Two hardened 8 mm rods lie in grooves along a 50 mm square aluminium beam and can creep lengthwise as it warms and cools; something has to keep them in at the tail. From the beam's middle the rods lie at y −19 mm, z ±24 mm, with their ends 0.5 mm inside the beam's end. The beam has M5 threads at y −8 and 18 mm, z ±18 mm, and four tubular posts, 10 mm across, stand over these and are drawn tight by long screws. Two 13 mm gas hoses and four 3 mm leads come out of the beam's hollow between the posts and must not chafe. The end passes through no opening in use. 300 pieces a year.

The rods only need a wall to stop against, and the posts' screws are there already. A 2 mm plate clamped under the posts does the job with no fixings of its own. It is 50 mm wide and 56 mm high, because the rods stand 3 mm proud of the beam and their outer edges lie at ±28 mm.

Hoses and leads pass through a window of 38 × 24 mm with 6 mm corners. Its edges lie at z ±12 mm and the posts begin at ±13 mm, so each post keeps its full footing. The two hoses side by side take 26 mm of the width.

I laser-cut it from DC01. Steel resists the hard rod ends better than aluminium would. The plate is tumbled, as a raw laser edge would cut into the hoses, and then zinc plated.

The model, in OpenSCAD:

```openscad
// Tail cover. Keeps the rods from creeping out of their grooves.

$fn = 96;

CLEAR_5 = 5.5;
PANEL_T = 2;
BEAM_SIDE = 50;
BEAM_PORTS = [for (y = [-8, 18], z = [-18, 18]) [y, z]];
ROD_D = 8;
ROD_Z = 24;
TAIL_WINDOW = [38, 24];
TAIL_Y = 2;
eps = 0.01;

module rounded_rectangle(size, r) {
    offset(r = r)
        square([size[0] - 2 * r, size[1] - 2 * r], center = true);
}

module cover() {
    rotate([90, 0, 90])
        difference() {
            linear_extrude(PANEL_T)
                rounded_rectangle([BEAM_SIDE, 2 * ROD_Z + ROD_D], 2);

            translate([TAIL_Y, 0, -eps])
                linear_extrude(PANEL_T + 2 * eps)
                    rounded_rectangle(TAIL_WINDOW, 6);

            for (p = BEAM_PORTS)
                translate([p[0], p[1], -eps])
                    cylinder(d = CLEAR_5, h = PANEL_T + 2 * eps);
        }
}

cover();
```
